A prosthetic hand pinches between its index finger and this piece, the outer half of the thumb, 40 mm from its joint to its tip. The index presses squarely on a plane 22 mm from the joint's centre, which faces the palm side but is tilted 30 degrees toward the tip and 30 degrees toward the index; the pinch is about 10 N, and the closing cord, 0.8 mm thick and tied in this piece, pulls with up to 72 N. The thumb's inner half is 24 mm wide at the joint and has a tongue 12 mm wide with a hub of 5.8 mm radius, round a rubber return spring of 8 x 4 x 22 mm whose outer 3 mm at each end are held here. Beside the tongue, the inner half's shoulders are hollowed to 11.4 mm radius about the joint, and a horn on the tongue meets the top of this piece's saddle at 5 degrees back. Travel is 5 degrees back to 70 degrees curled, and the year's need is 40.

What matters most is the face that meets the index. On a rounded pad a small object would roll away, so the pad is cut flat on the given plane.

The joint end is a fork with a 12.8 mm slot, 0.4 mm clear of the tongue on each side, and cheeks about 5.6 mm thick. A saddle of 5.95 mm radius bears on the hub. The rubber first gives by the 0.15 mm of play between them, and the saddle then takes the rest of the cord's 72 N. The spring's ends sit in windows 0.2 mm narrower than the rubber, with flared mouths for pushing it in.

The cord runs over a lip of 3 mm radius to a 4.6 mm post in a pocket on the palm side, where it can be retied. The post is held at both ends: 72 N / (2 × 16.6 mm²) = 2.2 MPa in shear. Bending across the 5 mm pocket is the harder test: even with ends free to turn, 72 N × 5 mm / 4 = 90 N·mm, and over 9.6 mm³ that is 9.4 MPa. It pulls on the bond between the layers, which lie across the post; in PETG that bears some 25 MPa, so the post holds.

The material is PETG, printed on its side so that the layers run along the thumb. The cheeks' edges along the slot are rounded by 0.5 mm; their outer edges are left as cut.

The model, in FreeCAD:

```python
"""Thumb end. Its pad is flat and faces the index squarely, so that a pinch does not roll off it."""

import math
import FreeCAD as App
import Part
from FreeCAD import Vector

GAP = 0.4  # between printed pieces that move on each other
CHANNEL_D = 2.4
LIP_R = 3  # wherever a cord turns out of a channel
CHEEK_EDGE_R = 0.5
THUMB_BASE_L = 39
THUMB_END_L = 40
THUMB_TONGUE = 12
THUMB_END_R = 11
THUMB_END_REACH = 9
THUMB_ROWS = [
    (-15, 0, 0, -15, 16, 14, 18, 2.2), (0, 0, 0, -15, 16, 14, 17, 2.2), (18, 0, 0, -14, 13, 13, 14, 2.2),
    (39, 0, 0, -12, 12, 11, 11.5, 2.2), (55, -1, 0, -11, 10, 10, 9, 2.2), (67, 0, -8, -9, 8, 10, 8, 2.2)]
THUMB_PAD, THUMB_PAD_SLOPE, THUMB_PAD_TURN = 22, 30, 30  # the flat that the index presses on: from the end joint, toward the tip, toward the index
JOURNAL_R = 5.8
JOURNAL_PLAY = 0.15
SADDLE_FROM, SADDLE_TO = -12, 45  # degrees: the thrust stays between them as a joint curls
LINK_W, LINK_T = 8, 4
LINK = (22, 6, 3, 6)
LINK_PRESS = 0.1
LINK_BARB = 0.4
LINK_LEAD = 0.3
LIP = (13, -6)
GROOVE_W = 2.8
TIE_L = 12
TIE_W = 5
TIE_POST_D = 4.6
THUMB_FLAT = (App.Placement(Vector(), App.Rotation(Vector(1, 0, 0), -THUMB_PAD_TURN))
              * App.Placement(Vector(), App.Rotation(Vector(0, 1, 0), -THUMB_PAD_SLOPE))
              * App.Placement(Vector(0, 0, -THUMB_PAD), App.Rotation()))
TIE_PLACE = Vector(THUMB_END_L - 17, 0, -1)
FAR = 150  # cutters reach this far past the work


def polar(r, angle):
    return r * math.cos(math.radians(angle)), r * math.sin(math.radians(angle))


def spline(points, tangents, pace):
    """A smooth cubic that passes the points at an even pace, with these tangents at its ends."""
    first = points[0] + tangents[0] * (pace / 3)
    last = points[-1] - tangents[1] * (pace / 3)
    inner = [p * 6 for p in points[1:-1]]
    inner[0] = inner[0] - first * 1.5
    inner[-1] = inner[-1] - last * 1.5
    weights = [3.5] + [4.0] * (len(inner) - 2) + [3.5]
    for k in range(1, len(inner)):
        inner[k] = inner[k] - inner[k - 1] * (1 / weights[k - 1])
        weights[k] -= 1 / weights[k - 1]
    inner[-1] = inner[-1] * (1 / weights[-1])
    for k in range(len(inner) - 2, -1, -1):
        inner[k] = (inner[k] - inner[k + 1]) * (1 / weights[k])
    curve = Part.BSplineCurve()
    curve.buildFromPolesMultsKnots([points[0], first, *inner, last, points[-1]], [4] + [1] * len(inner) + [4],
                                   [float(pace * k) for k in range(len(points))], False, 3)
    return curve.toShape()


def section(x, z, tilt, y0, y1, below, above, n):
    """A rounded outline in two halves, which meet at its lowest and highest points."""
    place = App.Placement(Vector(x, (y0 + y1) / 2, z), App.Rotation(Vector(0, 1, 0), tilt))
    half, edges = (y1 - y0) / 2, []
    for way in (1, -1):
        points = []
        for k in range(13):
            up, side = polar(way, 180 + 15 * k)
            r = (abs(side) ** n + abs(up) ** n) ** (-1 / n)
            points.append(place.multVec(Vector(0, r * side * half, r * up * (above if up > 0 else below))))
        pace = 3 + way
        tangents = [Vector(0, turn * way * half * math.radians(15) / pace, 0) for turn in (-1, 1)]
        edges.append(spline(points, tangents, pace))
    return Part.Wire(edges)


def skin(rows, count=44):
    """A smooth solid through the rows, lofted at even steps on curves that never overshoot them."""
    steps = [math.hypot(b[0] - a[0], b[1] - a[1], b[4] - a[4]) for a, b in zip(rows, rows[1:])]
    rates = [[(v - u) / h for u, v in zip(a, b)] for a, b, h in zip(rows, rows[1:], steps)]
    slopes = [rates[0], *([2 * p * q / (p + q) if p * q > 0 else 0 for p, q in zip(a, b)] for a, b in zip(rates, rates[1:])), rates[-1]]
    sections = []
    for i in range(count):
        s, k = i * sum(steps) / (count - 1), 0
        while k < len(steps) - 1 and s > steps[k]:
            s, k = s - steps[k], k + 1
        t, h = s / steps[k], steps[k]
        sections.append(section(*((1 + 2 * t) * (1 - t) ** 2 * a + t * (1 - t) ** 2 * h * p + t * t * (3 - 2 * t) * b + t * t * (t - 1) * h * q
                                  for a, b, p, q in zip(rows[k], rows[k + 1], slopes[k], slopes[k + 1]))))
    return Part.makeLoft(sections, True, False, False, 8)


def domed(rows, depth):
    """The rows, closed by a fingertip of that depth."""
    x, z, tilt, y0, y1, below, above, n = rows[-1]
    tip = []
    for angle in (25, 45, 62, 80):
        f, rise = polar(1, angle)
        dx, dz = polar(depth * rise, -tilt)
        tip.append((x + dx, z + dz, tilt, y0 * f, y1 * f, below * f, above * f, 2))
    return rows + tip


def across(points, middle, y0, y1):
    """A side outline as a prism from y0 to y1. An arc through the middle point closes it."""
    points = [Vector(x, y0, z) for x, z in points]
    arc = Part.Arc(points[-1], Vector(middle[0], y0, middle[1]), points[0]).toShape()
    outline = Part.Wire(Part.makePolygon(points).Edges + [arc])
    return Part.Face(outline).extrude(Vector(0, y1 - y0, 0))


def web_room():
    """Round, so that a link's two webs can twist."""
    length, middle, end, width = LINK
    web = (length - middle) / 2 - end
    r = math.hypot(width, LINK_T) / 2 + 0.15
    return [Part.makeCylinder(r, web, Vector(0, y, 0), Vector(0, 1, 0)) for y in (-middle / 2 - web, middle / 2)]


def link_seat(tongue, reach):
    """The window that grips a link's anchors by their edges. Every mouth is a funnel, so that some 20 N push the link in;
    in the inner half's tongue, two ramped barbs then close behind its middle anchor and centre it. Here they fall in the open slot and cut nothing."""
    length, middle, end, _ = LINK
    grip, barb = (LINK_W - 2 * LINK_PRESS, LINK_T), (LINK_W - 2 * LINK_BARB, LINK_T)
    mouth = (LINK_W + 2 * LINK_LEAD, LINK_T + 2 * LINK_LEAD)
    half = [(middle / 2, grip), (middle / 2 + 0.7, barb), (tongue / 2 + GAP / 2, mouth), (length / 2 - end, grip),
            (length / 2 - 0.6, grip), (length / 2 + 0.2, mouth), (reach, mouth)]
    sections = []
    for y, (w, t) in [*((-y, size) for y, size in half[::-1]), *half]:
        corners = [(-w / 2, -t / 2), (w / 2, -t / 2), (w / 2, t / 2), (-w / 2, t / 2), (-w / 2, -t / 2)]
        sections.append(Part.makePolygon([Vector(x, y, z) for x, z in corners]))
    return Part.makeLoft(sections, True, True).fuse(web_room()).removeSplitter()


def fork_slot(tongue, reach):
    """The saddle at its end rides on the tongue's hub, and so keeps cheeks and shoulders apart under load."""
    r = JOURNAL_R + JOURNAL_PLAY
    right, high = reach + GAP, 2 * reach
    left = right - (2 * reach + 20)
    points = [polar(r, SADDLE_TO), (right, right * math.tan(math.radians(SADDLE_TO))), (right, high), (left, high),
              (left, -high), (right, -high), (right, right * math.tan(math.radians(SADDLE_FROM))), polar(r, SADDLE_FROM)]
    return across(points, polar(r, (SADDLE_FROM + SADDLE_TO) / 2), -tongue / 2 - GAP, tongue / 2 + GAP)


def cheeks(cheek):
    """All behind a fork's round cheeks."""
    behind = Part.makeBox(FAR, 80, FAR, Vector(-FAR, -40, -FAR / 2))
    return behind.cut(Part.makeCylinder(cheek, 80, Vector(0, -40, 0), Vector(0, 1, 0)))


def over(lip, height=CHANNEL_D):
    return lip[0], lip[1] + LIP_R + height


def cord_way(lip, last, width=GROOVE_W):
    """A channel under the roof. Its floor ends in round lips, and beyond them it is open to the palm side, so that the cord can cut the corner."""
    slope = math.degrees(math.atan2(last[1] - lip[1], last[0] - lip[0]))

    def on_lip(angle):
        dx, dz = polar(LIP_R, angle)
        return lip[0] + dx, lip[1] + dz

    points = [on_lip(90 + slope), (last[0], last[1] + LIP_R / math.cos(math.radians(slope))),
              over(last), over(lip), (0, over(lip)[1]), (0, -25), (lip[0] - LIP_R, -25), (lip[0] - LIP_R, lip[1])]
    return across(points, on_lip((270 + slope) / 2), -width / 2, width / 2)


def tie_pocket():
    """In the pad of a digit, from its centre line out: the cord is knotted round the post."""
    x, r = (TIE_L - TIE_W) / 2, TIE_W / 2
    outline = Part.Wire([
        Part.LineSegment(Vector(-x, -r, 1), Vector(x, -r, 1)).toShape(),
        Part.Arc(Vector(x, -r, 1), Vector(x + r, 0, 1), Vector(x, r, 1)).toShape(),
        Part.LineSegment(Vector(x, r, 1), Vector(-x, r, 1)).toShape(),
        Part.Arc(Vector(-x, r, 1), Vector(-x - r, 0, 1), Vector(-x, -r, 1)).toShape()])
    pocket = Part.Face(outline).extrude(Vector(0, 0, -15))
    post = Part.makeCylinder(TIE_POST_D / 2, 2 * TIE_W, Vector(0, -TIE_W, -3.2), Vector(0, 1, 0))
    return pocket.cut(post)


def end_cord_way():
    entry = TIE_PLACE + Vector(2 - TIE_L / 2, 0, -2)  # where the cord's channel ends in the pocket
    last = entry.x, entry.z - CHANNEL_D / 2 - LIP_R
    return [cord_way(LIP, last), tie_pocket().translated(TIE_PLACE)]


def rim(shape, cutter):
    """The edges where the cutter broke through the outside of the shape."""
    corners, edges = Part.Compound(cutter.Edges), []
    for e in shape.Edges:
        middle = Part.Vertex(e.valueAt((e.FirstParameter + e.LastParameter) / 2))
        if middle.distToShape(cutter)[0] < 0.01 and middle.distToShape(corners)[0] > 0.01:
            edges.append(e)
    return edges


end = skin(domed(THUMB_ROWS, THUMB_BASE_L + THUMB_END_L - THUMB_ROWS[-1][0])).translated(Vector(-THUMB_BASE_L, 0, 0))
end = end.cut(cheeks(THUMB_END_R))
slot = fork_slot(THUMB_TONGUE, THUMB_END_REACH)
end = end.cut(slot)
end = end.makeFillet(CHEEK_EDGE_R, rim(end, slot))
below_pad = Part.makeBox(2 * FAR, 2 * FAR, FAR, Vector(-FAR, -FAR, -FAR))
end = end.cut(below_pad.transformed(THUMB_FLAT.toMatrix()))
end = end.cut(link_seat(THUMB_TONGUE, 16))
end = end.cut(end_cord_way())

result = end
Part.show(result)
```
